Eight times on each push mower, a part tightened by bare fingers clamps a joint on an M6 thread that projects 13 to 16 mm from the surface below. Six of these sit on handle tubes, either on a flat 13 mm wide or on the 19 mm round tube itself, with two as close as 47 mm between centres; the other two lock the height of cut by dropping into a recess 15.4 mm across and 1 mm deep, beside a rim that stands 4 mm above the surrounding surface. It must hold through vibration, wet grass and years in a shed, and 400,000 are needed annually.

Fingers need wings and the thread needs metal, so a standard M6 steel nut is moulded into PA6-GF30. A thread cut in the nylon itself would wear with repeated tightening.

Two wings span 34 mm. Neighbours 47 mm apart can then turn past each other with 13 mm to spare. The round foot is 15 mm across, so it enters the 15.4 mm recess and carries side load on its edge. It lifts the wings 6 mm, which puts them 1 mm above the rim beside the recess.

The nut lies between 5 and 10.2 mm from the foot, so even the 13 mm projection fills its thread. At 18 mm high the knob also covers the longest bolt end. The bore runs right through, which lets the mould hold the nut from both sides and lets water out.

The wings are cored from below to keep the walls even, and their edges are rounded for the fingers.

The model, in CadQuery:

```python
"""Knob."""

import math

import cadquery as cq

KNOB_L, KNOB_W, KNOB_H, KNOB_HUB, KNOB_NECK = 34, 16, 18, 15, 6
NUT_AF, NUT_H, NUT_Z = 10, 5.2, 5  # the knob is moulded round a nut M6, ISO 4032


def outer_corner(edge):
    """An upright edge of the wings, other than those in the hollows at x = 8.5."""
    c = edge.Center()
    return KNOB_NECK + 1 < c.z < KNOB_H - 1 and abs(abs(c.x) - 8.5) > 1


quarter = [(KNOB_L / 2, 4), (8.5, 5.2), (3, KNOB_W / 2 + 0.2)]
half = [*quarter, *[(-x, y) for x, y in quarter[::-1]]]
knob = (
    cq.Workplane("XY", origin=(0, 0, KNOB_NECK))
    .polyline([*half, *[(-x, -y) for x, y in half]])
    .close()
    .extrude(KNOB_H - KNOB_NECK, taper=1.5)
    .edges()
    .filter(outer_corner)
    .fillet(2)
    .faces(">Z")
    .edges()
    .fillet(1)
)
hub = cq.Workplane(obj=cq.Solid.makeCone(KNOB_HUB / 2, KNOB_HUB / 2 + 0.15, KNOB_NECK))

# the wings are cored from below
core = cq.Sketch().rect(6.8, 5.4).vertices().fillet(1)
cores = (
    cq.Workplane("XY", origin=(0, 0, KNOB_NECK))
    .rarray(22.6, 1, 2, 1)
    .placeSketch(core)
    .extrude(9.5, taper=1)
)

bore = (
    cq.Workplane("XZ")
    .polyline([(0, 0), (3.45, 0), (3.35, NUT_Z), (3.35, NUT_Z + NUT_H), (3.6, KNOB_H), (0, KNOB_H)])
    .close()
    .revolve(360, (0, 0, 0), (0, 1, 0))
)
nut = (
    cq.Workplane("XY", origin=(0, 0, NUT_Z))
    .polygon(6, NUT_AF / math.cos(math.pi / 6))
    .extrude(NUT_H)
)

result = knob.union(hub).cut(cores).cut(bore).cut(nut)
```
